- This part does two jobs under a vacuum oven's chamber: it stiffens the chamber's floor and is the foot on which the chamber stands.
- The floor is 5 mm stainless 304, 500 mm wide inside and flat over 420 mm. The part lies across it, on the outside, and is joined to it for good.
- Stiffeners follow each other at a 150 mm pitch, so each bears a strip 150 mm wide under 0.101 MPa.
- Two rails, 40 mm wide, run below at 170 mm either side of the part's middle. Their tops are 33 mm under the chamber's floor.
- At each rail an M6 bolt comes up from below and holds the chamber down. Nobody can hold a nut from above.
- Weight: about 500 N at each bolt, with goods in the chamber.
- The floor reaches 180 °C. The finished chamber is treated in an acid bath.
- Make 2,000 a year.

A channel with its open side against the floor forms a closed box with it, which is stiff for its weight, and its flat web sits on the rails. It is 3 mm 304 stainless, like the floor it is welded to, laser-cut and folded.

The height of 33 mm fills the gap to the rails. The width of 50 mm puts two lines of support under the floor and leaves 100 mm of bare wall to the next rib. The length of 410 mm stays on the flat part.

The strip loads it with 0.101 x 150 = 15 N/mm. Taken as freely supported over 500 mm, that is 15 x 500²/8 = 470,000 N mm. Together with 150 mm of floor the section has about 6,000 mm³, so it sees some 78 MPa.

Two 8.75 mm holes in the web, 340 mm apart, take M6 clinch nuts. These must be the unplated kind of hardened stainless A286, made for stainless sheet up to 90 HRB: ordinary steel ones don't grip reliably in 304, and the acid would strip their zinc. They are pressed in before welding shuts them inside. The ends stay open, so that the acid drains after passivating.

The part in build123d (millimetres):

```python
"""Foot rib, drawn upside down: the web's face that sits on the rails is z = 0, and the open side, toward the chamber's floor, points down."""

from build123d import *

H = 657
CASTOR_H = 70
ZC = CASTOR_H + H / 2
BASE_T = 3
RAIL = 40
RAIL_X = 170
ROOM_H = 495
ROOM_T = 5
OUT_Z = ROOM_H / 2 + ROOM_T
RIB_L = 410
RIB_W = 50
RIB_T = 3
RIB_R = 4
RIB_H = ZC - OUT_Z - CASTOR_H - BASE_T - RAIL
DOWN = (Align.CENTER, Align.CENTER, Align.MAX)
CUT = Mode.SUBTRACT


def facing(z_dir, x_dir):
    return lambda x=0, y=0, z=0: Plane((x, y, z), x_dir, z_dir).location


up = facing((0, 0, 1), (1, 0, 0))


def flange(length, depth, t, r, wing=0):
    """A flange that leaves the sheet along the x axis and folds down. Its wings close a corner."""
    with BuildPart() as part:
        with BuildSketch(Plane.YZ):
            with Locations((0, -r - t)):
                Circle(r + t)
                Circle(r, mode=CUT)
                Rectangle(r + t, r + t, align=Align.MIN, mode=Mode.INTERSECT)
        extrude(amount=length / 2, both=True)
        with Locations((0, r + t / 2, -r - t)):
            Box(length + 2 * wing, t, depth - r - t, align=DOWN)
    return part.part


def channel(length, w, depth, t, r):
    """A sheet under z = 0, with two flanges along x folded down."""
    with BuildPart() as part:
        Box(length, w - 2 * (r + t), t, align=DOWN)
        for turn in (0, 180):
            add(Rot(Z=turn) * Pos(0, w / 2 - r - t) * flange(length, depth, t, r))
    return part.part


def cut(plane, points, d, depth=20):
    """Holes through one wall, at points of the plane that lies on it."""
    with Locations(*[plane * Pos(*p) for p in points]):
        Cylinder(d / 2, depth, mode=CUT)


def make_rib():
    return channel(RIB_L, RIB_W, RIB_H, RIB_T, RIB_R)


with BuildPart() as rib:
    add(make_rib())
    cut(up(), [(-RAIL_X, 0), (RAIL_X, 0)], 8.75)  # clinch nuts M6

result = rib.part
```
